Each of the two swinging forks of a sack gripper turns on a pin at either end. We need the block that carries one pin under the gripper's long beam.

Measure from the block's inner end, which faces the fork, and from the beam's underside. The beam is 40 mm wide and has screw holes for M8 at 25 and 85 mm. The pivot lies 55 mm below it. A 20 mm pin enters by 32 mm and runs in a flanged bush, 25 mm outside and 30 long, which has to be greased from the outer end.

Two 8 mm plates are screwed to the flanks, one on each side, with M8 at 55 and 115 mm, 28 mm down. A rubber buffer with an M8 stud sits on the outer end, 22 mm down. Stay within 150 mm of the inner end.

The pin's load reaches about 2 kN. The fork swings 70°, in dust. 6,000 a year.

Everything on this block is a hole in a flat face, so a sawn bar is enough: 140 × 40 × 80 mm, as wide as the beam. Aluminium 6061-T6 saves weight on the gripper, where each kilogram is taken from the sack.

The pin presses on the bush with 2,000 / (20 × 30) = 3.3 MPa, which is light for bronze. Its seat is reamed 25 mm, 40 deep from the inner end, so 10 mm is left behind the bush for grease. The fork covers that end, so a 10 mm way runs on through the block to an M6 thread for the nipple at the outer end.

Two M8 threads in the top, 23 mm deep, hold the block to the beam. Both flanks have the same pair of M8 threads, so one block serves all four corners.

The part in CadQuery (millimetres):

```python
"""Bearing block, about its centre: the inner end is at x = -70, the outer end at x = 70, and the beam's underside at z = 40."""

import cadquery as cq


def grid(us, vs):
    return [(u, v) for u in us for v in vs]


CENTRE = (0, 0)
PITCH = {6: 1, 8: 1.25}
TAP_DRILL = {6: 5, 8: 6.8}
NIPPLE = (6, 5.5)  # the thread of a grease nipple DIN 71412 A
OIL_WAY = 10
ADAPTER_HEIGHT = 120
TOP_PLATE = 20
BEAM = 40
BEAM_TOP = -ADAPTER_HEIGHT - TOP_PLATE
BEAM_UNDER = BEAM_TOP - BEAM
BLOCK = (140, 40, 80)
BLOCK_BOLTS = (-45, 15)
BLOCK_EYES = grid((-15, 45), [12])
FORK_Z = -235
BUFFER_STUD = (8, 8)
PIVOT_BUSH_OD = 25


def turned(profile):
    """A profile revolved about the Z axis."""
    return cq.Workplane("XZ").polyline(profile).close().revolve(360, (0, 0), (0, 1))


def drilled(d, depth):
    r = d / 2
    return turned([(0, 0), (r, 0), (r, -depth), (0, -depth - 0.364 * r)])


def tapped(d, depth, through=False):
    r, core = d / 2, TAP_DRILL[d] / 2
    depth += 2 * PITCH[d] * through
    deep = depth + 2 * PITCH[d]
    return turned([(0, 0), (r, 0), (r, -depth), (core, -depth), (core, -deep), (0, -deep - 0.364 * core)])


def each(face, points, tool):
    """The tool at each of the points on a face."""
    return face.pushPoints(points).eachpoint(lambda place: tool.val().moved(place), True)


BLOCK_Z = BEAM_UNDER - BLOCK[2] / 2
END_BUFFER = (0, 18)
BLOCK_AXIS, BLOCK_BORE, BLOCK_END = (0, FORK_Z - BLOCK_Z), 40, 10

top = cq.Workplane("XY", origin=(0, 0, BLOCK[2] / 2))
front = cq.Workplane("XZ", origin=(0, -BLOCK[1] / 2, 0))
back = cq.Workplane("ZX", origin=(0, BLOCK[1] / 2, 0))
outer_end = cq.Workplane("YZ", origin=(BLOCK[0] / 2, 0, 0))
inner_end = cq.Workplane("ZY", origin=(-BLOCK[0] / 2, *BLOCK_AXIS))
bore_end = cq.Workplane("ZY", origin=(BLOCK_BORE - BLOCK[0] / 2, *BLOCK_AXIS))

bore = inner_end.circle(PIVOT_BUSH_OD / 2).extrude(-BLOCK_BORE)

result = (
    cq.Workplane("XY")
    .box(*BLOCK)
    .cut(bore)
    .cut(each(top, grid(BLOCK_BOLTS, [0]), tapped(8, 23)))
    .cut(each(back, [(z, x) for x, z in BLOCK_EYES], tapped(8, 14)))
    .cut(each(front, BLOCK_EYES, tapped(8, 14)))
    .cut(each(outer_end, [END_BUFFER], tapped(BUFFER_STUD[0], BUFFER_STUD[1] + 3)))
    .cut(each(bore_end, [CENTRE], drilled(OIL_WAY, BLOCK[0] - BLOCK_BORE - BLOCK_END)))
    .cut(each(outer_end, [BLOCK_AXIS], tapped(NIPPLE[0], BLOCK_END, True)))
    .cut(each(inner_end, [CENTRE], drilled(PIVOT_BUSH_OD - 0.5, BLOCK_BORE + 0.5)))  # the grease way opens into the point of the bore
)
```
